Four of these stop a tower server from tipping: each turns 90° by hand from lying along the case to pointing out sideways, and must stay in both positions. Its pivot is an 8 mm shoulder screw, 30 mm inside the case's side. The screw's 15 mm head starts 3.2 mm below the case floor, with a 0.7 mm wave spring above it.

The floor is 2 mm steel, 17.5 mm above the ground. Round the pivot, at 20 mm radius, it has a stop slot 7.1 mm wide and 90° long. Opposite are two 3.2 mm holes, 90° apart. A pad 1.5 mm thick and 46 mm wide goes underneath, from 22 to 80 mm out from the pivot. Folded, the foot may pass the case's side by 1 mm at most.

At the point of tipping, 172 N acts at the pad's outer edge. Indoor floors; 160,000 a year.

The foot works as a lever over the case's edge: 172 N acts 80 mm from the pivot, 50 mm beyond that edge. It is moulded in PC-ABS as a hollow block 16 mm high, open below, with 2.5 mm walls. The bending moment is 172 × 50 = 8,600 N mm. Where only the outer walls and top carry it, just inside the edge, the stress is about 26 MPa, half of what the material stands. The top wall also presses on the screw head with 172 × 50 / 30 = 287 N, which needs a test.

On its own, the top wall is too weak there. Even as a round plate held firmly at a radius of 27.5 mm, it bends with 0.175 × 287 = 50 N mm per mm at the edge of the pivot hole, so the stress is 6 × 50 / 2.5² = 48 MPa, nearly all that the material stands. The side walls hold it less firmly than that, and the tongue's slots weaken it further. So two more ribs run across the hollow, 1.7 mm thick and as deep as the others, 10 mm either side of the pivot. They clear the screw head and take the force to the side walls. Each bends with 287 / 2 × 55 / 4 = 1,970 N mm, and together with a 10 mm strip of the top wall it carries this at about 20 MPa.

- **Outline:** a 30 mm radius round the pivot keeps the folded foot flush with the case. The toe runs out to 90 mm, past the pad.
- **Ribs:** 1.7 mm thick, thinner than the walls to limit sink marks. Those in the toe stiffen it and carry the pad; the two beside the pivot hold the top wall against the screw head.
- **Stop:** a 6.5 mm peg runs in the curved slot.
- **Detent:** a pip 0.6 mm high sits on a tongue cut free in the top wall. Pressed flat, the tongue strains by 1.5 × 2.5 × 0.6 / 14² = 1.1%, which it can repeat.

Everything draws straight out of a two-part mould.

The model, in CadQuery:

```python
"""Foot."""

import cadquery as cq

BOTTOM = 17.5
T = 1
DRAFT = 0.5
FLOOR = BOTTOM + 2 * T
FOOT_R, FOOT_STEP, FOOT_TIP, FOOT_WALL, SOLE = 30, 33, 90, 2.5, 1.5
PEG_R, STOP_D = 20, 6.5


def foot_shape(inset=0):
    r, tip, top = FOOT_R - inset, FOOT_TIP - inset, BOTTOM - inset
    profile = (
        cq.Sketch()
        .circle(r)
        .polygon([
            (0, -r), (FOOT_STEP - 3, -r), (tip, 7 - r),
            (tip, r - 7), (FOOT_STEP - 3, r), (0, r), (0, -r),
        ])
        .clean()
        .vertices(">X")
        .fillet(6 - inset)
    )
    above = (
        cq.Workplane("XZ")
        .polyline([
            (FOOT_STEP - inset, BOTTOM), (FOOT_STEP - inset, top - 1),
            (FOOT_TIP, top - 4), (FOOT_TIP, BOTTOM),
        ])
        .close()
        .extrude(FOOT_R, both=True)
    )
    shape = (
        cq.Workplane("XY", origin=(0, 0, SOLE))
        .placeSketch(profile)
        .extrude(top - SOLE, taper=8)
        .cut(above)
    )
    slope = shape.faces().filter(lambda f: 0.9 < f.normalAt().z < 0.999)
    return slope.edges("not <X").chamfer(2.2 - inset / 2)


def foot_hollow():
    # The room between the ribs
    r = FOOT_R - FOOT_WALL
    # The heel has a rounded top and meets the toe inside the rib at x = 30
    heel_room = (
        cq.Workplane("XY")
        .box(2 * FOOT_R, 2 * FOOT_R, BOTTOM, centered=(True, True, False))
        .translate((-0.5, 0, 0))
    )
    heel = (
        cq.Workplane("XY", origin=(0, 0, SOLE))
        .center(FOOT_STEP / 2, 0)
        .slot2D(FOOT_STEP + 2 * r, 2 * r)
        .extrude(BOTTOM - FOOT_WALL - SOLE, taper=8)
        .edges(">Z")
        .fillet(FOOT_WALL / 2)
        .intersect(heel_room)
    )
    toe = foot_shape(FOOT_WALL).cut(heel_room)

    down = cq.Plane(origin=(0, 0, BOTTOM), xDir=(1, 0, 0), normal=(0, 0, -1))
    # The two beside the pivot take the screw head's force to the side walls
    ribs_across = (
        cq.Workplane(down)
        .pushPoints([(x, 0) for x in (-10, 10, 30, 47, 64, 78)])
        .rect(2 * 0.85, 2 * FOOT_R)
        .extrude(BOTTOM - SOLE, taper=DRAFT)
    )
    ribs_along = (
        cq.Workplane(down)
        .pushPoints([((30 + FOOT_TIP) / 2, y) for y in (-8, 8)])
        .rect(FOOT_TIP - 30, 2 * 0.85)
        .extrude(BOTTOM - SOLE, taper=DRAFT)
    )
    return heel.union(toe).cut(ribs_across).cut(ribs_along)


shape, hollow = foot_shape(), foot_hollow()

# pivot and detent tongue
slots = (
    cq.Workplane("XY", origin=(0, 0, BOTTOM - FOOT_WALL))
    .polyline([
        (PEG_R - 4.5, -14), (PEG_R - 3, -14), (PEG_R - 3, 3), (PEG_R + 3, 3),
        (PEG_R + 3, -14), (PEG_R + 4.5, -14), (PEG_R + 4.5, 4.5), (PEG_R - 4.5, 4.5),
    ])
    .close()
    .moveTo(0, 0)
    .circle(4.1)
    .extrude(FOOT_WALL)
)
detent = cq.Workplane("XY", origin=(PEG_R, 0, BOTTOM)).circle(3 / 2).extrude(0.6, taper=45)
stop = cq.Workplane("XY", origin=(-PEG_R, 0, BOTTOM)).circle(STOP_D / 2).extrude(FLOOR - 0.2 - BOTTOM)

result = shape.cut(hollow).cut(slots).union(detent).union(stop)
```
